Upper half of a slide-in battery case for a small quadcopter. Datum: X forward from the case's tail end, Y left, Z up from the joint with the lower half; mm.

- Lower half: 62.5 long, 26 wide, inner walls at y ±12.1. On both sides, ribs 0.9 thick at x 46.5 and 59 flank the circuit board and end at z −1.45. The two are joined for good and must line up by themselves.
- Bay: 26.3 wide, roof at z 5.15. The user pushes the pack in nose first, without looking.
- Cell: 40 × 22, from x 2.2, top at z 2.55. It may swell by 1 and mustn't move sideways.
- Circuit board: 17 × 22, centred at x 52.9, top at z −2.85. It lies loose on ledges and must be kept down.
- Front face: a power socket 6 wide at y 5.2, top z 1.15, and a charging lamp behind y 0.4. The lower half's window for a micro-USB socket, y −9.2 to −1.2, reaches up to the joint.
- Tail: open, for an end cap with a 2 mm spigot.
- 300,000 a year.

Because the lid is joined for good, it can hold the contents without screws. Eight ribs, 0.9 mm thick, hang below the joint. Their outer edges slide down 0.03 mm inside the lower half's walls and line up the two halves sideways. The four front ones end 0.05 mm above the board and overlap its edges by 0.77 mm, so it can't lift. The four rear ones stand 0.1 mm beside the cell and keep it in the middle.

The front ribs also line up the halves lengthwise: at x 47.5 and 58, they stand 0.1 mm inside the lower half's board ribs. At x 49 and 56.5 they would clear those by 1.6 mm, and the lid could be welded on that far forward or back. Below the joint, the ribs are up to 4.45 mm deep, and with straight sides they would drag in the mould. So their flanks and inner edges taper toward the foot by 0.6°, at most 0.05 mm a side, which leaves 0.15 mm beside the cell at the rear ribs' feet.

ABS welds well to an ABS lower half, and it moulds here with 0.9 mm walls. But the halves are welded by ultrasound, and a flat joint edge would have nothing to melt first. So the edge has a pointed ridge, 0.25 mm high and 0.5 mm wide, along its sides and front. The ridge is left out at the bevelled corners, over the three windows and along the last 2 mm at the tail, where its melt could get in the way of the cap's spigot. The top is at z 4.85, 0.3 mm under the bay's roof, which leaves 1.4 mm over the cell for swelling.

The long top edges are bevelled by 1.2 mm and the front corners by 1.5 mm, so the pack finds the bay by feel. The front wall has the upper part of the power socket's window and of a 1 mm slot for the lamp. The tail is left open for the cap.

CAD program (CadQuery, mm):

```python
"""Pack lid, drawn where it sits in the quadcopter: the brief's datum is at x -55, z 21.45."""

import math
import cadquery as cq

FINE_DRAFT = 0.6
SIDES = (1, -1)  # left, right
PACK_X, PACK_W, PACK_Z = (-55, 7.5), 26, (14.6, 26.3)
PACK_WALL = 0.9
PACK_SPLIT = 21.45
PACK_EDGE = 1.2
PACK_NOSE = 1.5
WELD_RIDGE = 0.25  # height and half width
CAP_SPIGOT = 2
CELL = (40, 22, 8.5)
CELL_Z = PACK_Z[0] + PACK_WALL
PACK_BOARD = (17, 22)
PACK_BOARD_AT = (-2.1, 0, 17.8)
PACK_BOARD_T = 0.8
BOARD_KEEPERS = (-7.5, 3)  # 0.1 inside the lower half's board ribs, to line up the halves lengthwise
LID_GUIDES = (-46, -26)
POWER_Y = 5.2
USB_Y = -5.2
CHARGE_LAMP_Y = 0.4
POWER_Z = 20.6


def slope(degrees):
    return math.tan(math.radians(degrees))


def prism(first, z0, last, z1):
    """A solid with flat sides between two outlines with the same number of corners."""
    return (
        cq.Workplane("XY", origin=(0, 0, z0))
        .polyline(first).close()
        .workplane(offset=z1 - z0)
        .polyline(last).close()
        .loft(ruled=True)
    )


def pack_plan(inset):
    """The case's outline with its chamfered nose, moved in by inset."""
    half, nose, tail = PACK_W / 2 - inset, PACK_X[1] - inset, PACK_X[0] - 5 + inset
    corner = PACK_NOSE - inset * (2 - math.sqrt(2))
    return [
        (nose, half - corner), (nose - corner, half), (tail, half),
        (tail, -half), (nose - corner, -half), (nose, corner - half),
    ]


def pack_form(inset=0):
    """The solid form of the case's upper half, or the room that lies inset within it."""
    end = PACK_Z[1] - inset
    edge = end - (PACK_EDGE - 0.55 * inset)
    edge_inset = inset + (edge - PACK_SPLIT) * slope(FINE_DRAFT)
    sides = prism(pack_plan(inset), PACK_SPLIT, pack_plan(edge_inset), edge)
    top = prism(pack_plan(edge_inset), edge, pack_plan(edge_inset + end - edge), end)
    return sides.union(top)


# A half shell, open at the tail
tail = cq.Workplane("XY").box(6, 2 * PACK_W, 40, centered=(False, True, False)).translate((PACK_X[0] - 6, 0, 0))
lid = pack_form().cut(pack_form(PACK_WALL)).cut(tail)


def ridge_section(middle):
    return [(middle - WELD_RIDGE, PACK_SPLIT), (middle, PACK_SPLIT - WELD_RIDGE), (middle + WELD_RIDGE, PACK_SPLIT)]


# The pointed ridge under the lid's joint edge, as moulded; ultrasound melts it into the lower half
for side in SIDES:
    lid = lid.union(
        cq.Workplane("YZ", origin=(PACK_X[0] + CAP_SPIGOT, 0, 0))
        .polyline(ridge_section(side * (PACK_W - PACK_WALL) / 2)).close()
        .extrude(PACK_X[1] - PACK_NOSE - PACK_X[0] - CAP_SPIGOT)
    )
lid = lid.union(
    cq.Workplane("XZ")
    .polyline(ridge_section(PACK_X[1] - PACK_WALL / 2)).close()
    .extrude(PACK_W / 2 - PACK_NOSE, both=True)
)

# Windows in the nose
through, sill = 2.1, PACK_BOARD_AT[2] + PACK_BOARD_T - 0.25
nose = cq.Workplane("YZ", origin=(PACK_X[1] - 1.1, 0, 0))
power = nose.moveTo(POWER_Y, POWER_Z).rect(6.4, 4.4).extrude(through)
usb = nose.moveTo(USB_Y, (sill + PACK_SPLIT) / 2).rect(8, PACK_SPLIT - sill).extrude(through)  # micro-USB B
lamp = (  # shows the charging lamp
    cq.Workplane("YZ", origin=(PACK_X[1] - 1.1, 0, 0))
    .moveTo(CHARGE_LAMP_Y, POWER_Z).rect(1, 4).extrude(through)
    .edges("|X").fillet(0.45)
)
lid = lid.cut(power).cut(usb).cut(lamp)

roof, inner = PACK_Z[1] - 0.7, PACK_W / 2 - PACK_WALL


def rib(x, y, end, side, taper=0):
    x0, x1 = x - PACK_WALL / 2 + taper, x + PACK_WALL / 2 - taper
    y0, y1 = side * (y + taper), side * end
    return [(x0, y0), (x1, y0), (x1, y1), (x0, y1)]


for side in SIDES:  # ribs that locate it in the case, keep the board on its ledges and the cell in the middle
    for places, y, foot in (
        (BOARD_KEEPERS, PACK_BOARD[1] / 2 - 0.8, PACK_BOARD_AT[2] + PACK_BOARD_T + 0.05),
        (LID_GUIDES, CELL[1] / 2 + 0.1, CELL_Z + 1.5),
    ):
        spread = (roof - PACK_SPLIT) * slope(FINE_DRAFT)
        taper = (PACK_SPLIT - foot) * slope(FINE_DRAFT)
        for x in places:
            upper = prism(
                rib(x, y, inner + 0.1, side), PACK_SPLIT,
                rib(x, y, inner + 0.1 + spread, side, -spread), roof,
            )
            lower = prism(
                rib(x, y, inner - 0.2, side, taper), foot,
                rib(x, y, inner - 0.03, side), PACK_SPLIT,
            )
            lid = lid.union(upper).union(lower)

result = lid
```
